This beam closes one end of the welded deck frame of a 10 t rail cart. Both ends use the same part.
- Side beams: channels 171.45 mm high with legs of 69.85 and walls of 7.94, legs inward. Their outer faces are 2,000 apart, and they meet this beam at 90 degrees.
- Two lengthwise beams, 101.6 wide, end 69.85 inside the outer face, 810 either side of the middle. Welded plates, 7.94 thick, carry their side walls on through this beam's throat to its web.
- The deck plate lies on top, flush with the outer face. One foot of the load, 24.5 kN, may stand anywhere along the edge.
- Between the lengthwise beams, ten ribs 115 deep stand 150 apart under the deck plate. They are welded into this beam from inside, and to a cross member 400 in from the outer face.
- A warning light with a 22 mm stem sits in the middle of the outer face, at half height.
- A limit switch and, at one end of the cart, an aerial point downward. Both have 18 mm stems, 350 either side of the middle and 45 in from the outer face.
- Cable clips for an 8 mm edge are knocked on from inside.
- 200 a year.

The side beams set the height, so I carry the same S235 channel round the corner. It is sawn from stock and mitred at 45 degrees at both ends. The back is then the full 2,000 mm long, and web and flanges each meet their own kind in the weld, with no open channel end to cap.

A foot midway between the lengthwise beams gives 24.5 kN x 1.518 m/4 = 9.3 kN m. On the channel's 116 cm³ that is 80 MPa, against 235. The ribs bring the load to the web and keep the open channel from twisting, and the plates in its throat hand the load on to the lengthwise beams.

The legs point inward. The outer face stays flat for the light, whose 22.5 mm hole lies at half height, where the web is hardly stressed in bending. The lower flange takes the two 18.5 mm holes for switch and aerial, and its 7.94 mm toe suits the cable clips. Both holes are drilled in every beam. The one without an aerial has a spare hole, which costs less than keeping two versions.

The model, in FreeCAD:

```python
"""End beam. The origin lies at one end of the outer face, at half height: x runs inward, y along the beam and z up."""

import FreeCAD as App
import Part
from FreeCAD import Vector

SIDES = (-1, 1)
LENGTH = 4000
WIDTH = 2000
BEAM_H, CHANNEL_LEG, CHANNEL_T = 171.45, 69.85, 7.94  # stock channel with parallel legs and square corners
THROAT_Y = LENGTH / 2 - 45  # along the end beams
SENSOR_X, SENSOR_HOLE = 350, 18.5  # in the lower flange of each end beam: a limit switch on the right, and at the control end the aerial on the left
ALARM_HOLE = 22.5


def edge_beam(length, back, leg, wall):
    """A channel along y, mitred at both ends: the back stands on x = 0 and the legs point to +x."""
    half = back / 2
    corners = [(0, 0), (leg, leg), (leg, length - leg), (0, length), (0, 0)]
    plan = Part.Face(Part.makePolygon([Vector(x, y, -half) for x, y in corners]))
    inside = Part.makeBox(leg, length, back - 2 * wall, Vector(wall, 0, wall - half))
    return plan.extrude(Vector(0, 0, back)).cut(inside)


SENSOR_HOLES = [Vector(LENGTH / 2 - THROAT_Y, WIDTH / 2 + s * SENSOR_X, -BEAM_H / 2) for s in SIDES]

beam = edge_beam(WIDTH, BEAM_H, CHANNEL_LEG, CHANNEL_T)
holes = [Part.makeCylinder(ALARM_HOLE / 2, 2 * CHANNEL_T, Vector(0, WIDTH / 2, 0), Vector(1, 0, 0))]
holes += [Part.makeCylinder(SENSOR_HOLE / 2, 2 * CHANNEL_T, at) for at in SENSOR_HOLES]

result = beam.cut(holes)
Part.show(result)
```
